This part carries one bucket seat in a small passenger aircraft and should give way progressively in a hard landing. Take the floor's top and the middle of the seat mount as datum. The floor offers M6 threads 195 mm ahead and behind, 170 mm to either side; the seat's underside is 208 mm up, with M6 threads at 165 mm fore and aft and 110 mm to either side. A separate upright cross plate stands inside, 67 mm ahead of the middle, and stops sideways sway. The seat and an 80 kg person weigh about 850 N. Fresh air for the cabin rises through a 280 × 200 mm opening in the floor below and must get out. The yearly need is 100.

I fold a hat from 1.5 mm 5052-H32 sheet, which bends without cracking at a 3 mm inside radius. Laser and press brake are enough for 100 a year.

The hat is 300 mm wide and 430 mm long, with 35 mm feet that reach the floor threads. Its top lies 208 mm up, under the seat. All screw holes are 7 mm for M6, which leaves some play for folding errors.

Each side has three 100 mm holes at mid-height, 135 mm apart. They let the air out, and they make the sides weakest there, so that is where I expect them to fold. The metal left at that height is 2 × 130 × 1.5 = 390 mm², so the normal load gives only 2 MPa. The crush load is still to be tested. The cross plate meets the 35 mm strip between two holes, where there is metal to join it. A 200 mm hole lightens the top.

The model, in CadQuery:

```python
"""Seat pedestal. A folded hat that crumples in a hard landing. The middle of the seat mount lies at x = -235, y = 0, the floor's top at z = 0; ahead is -x."""

import cadquery as cq

BELLY_Z, BELLY_T = 485, 1.5
BEAM = (50, 80, 3)
JOIST = (40, 50, 2)
KEEL_Z = BELLY_Z + BELLY_T
JOIST_Z = KEEL_Z + BEAM[1]
FLOOR_Z, FLOOR_T = JOIST_Z + JOIST[1], 1.5
DECK_Z = FLOOR_Z + FLOOR_T
JOIST_X = (-430, -40)
SEAT_Z = 826
PEDESTAL_W = 300
PEDESTAL_FLANGE = 35
PEDESTAL_T = 1.5
PEDESTAL_SCREWS = [(x, s * (PEDESTAL_W / 2 + 20)) for x in JOIST_X for s in (-1, 1)]
SEAT_SCREWS = [(x, y) for x in (-400, -70) for y in (-110, 110)]

half, high = PEDESTAL_W / 2, SEAT_Z - DECK_Z
hat = [(-half - PEDESTAL_FLANGE, PEDESTAL_T), (-half, PEDESTAL_T), (-half, high), (half, high), (half, PEDESTAL_T), (half + PEDESTAL_FLANGE, PEDESTAL_T)]
underside = [
    (half + PEDESTAL_FLANGE, 0),
    (half - PEDESTAL_T, 0),
    (half - PEDESTAL_T, high - PEDESTAL_T),
    (-half + PEDESTAL_T, high - PEDESTAL_T),
    (-half + PEDESTAL_T, 0),
    (-half - PEDESTAL_FLANGE, 0),
]
middle = sum(JOIST_X) / 2


def bends(sheet, levels):
    """The lengthwise edges at the given heights, without those at the flanges' rims."""
    return sheet.edges("|X").filter(
        lambda e: abs(e.Center().y) < half + 1 and any(abs(e.Center().z - z) < 0.01 for z in levels)
    )


pedestal = (
    cq.Workplane("YZ", origin=(middle, 0, 0))
    .polyline(hat + underside)
    .close()
    .extrude(JOIST_X[1] - middle + JOIST[0] / 2, both=True)
)
# outer, then inner radii of the bends
pedestal = bends(pedestal, (0, high)).fillet(3 + PEDESTAL_T)
pedestal = bends(pedestal, (PEDESTAL_T, high - PEDESTAL_T)).fillet(3)

screws = cq.Workplane("XY").pushPoints(PEDESTAL_SCREWS + SEAT_SCREWS).circle(7 / 2).extrude(high + 1, both=True)
top_hole = cq.Workplane("XY", origin=(middle, 0, 0)).circle(200 / 2).extrude(high + 1, both=True)
side_holes = (
    cq.Workplane("XZ", origin=(middle, 0, high / 2))
    .pushPoints([(x, 0) for x in (-135, 0, 135)])
    .circle(100 / 2)
    .extrude(half + 1, both=True)
)

result = pedestal.cut(screws).cut(top_hole).cut(side_holes)
```
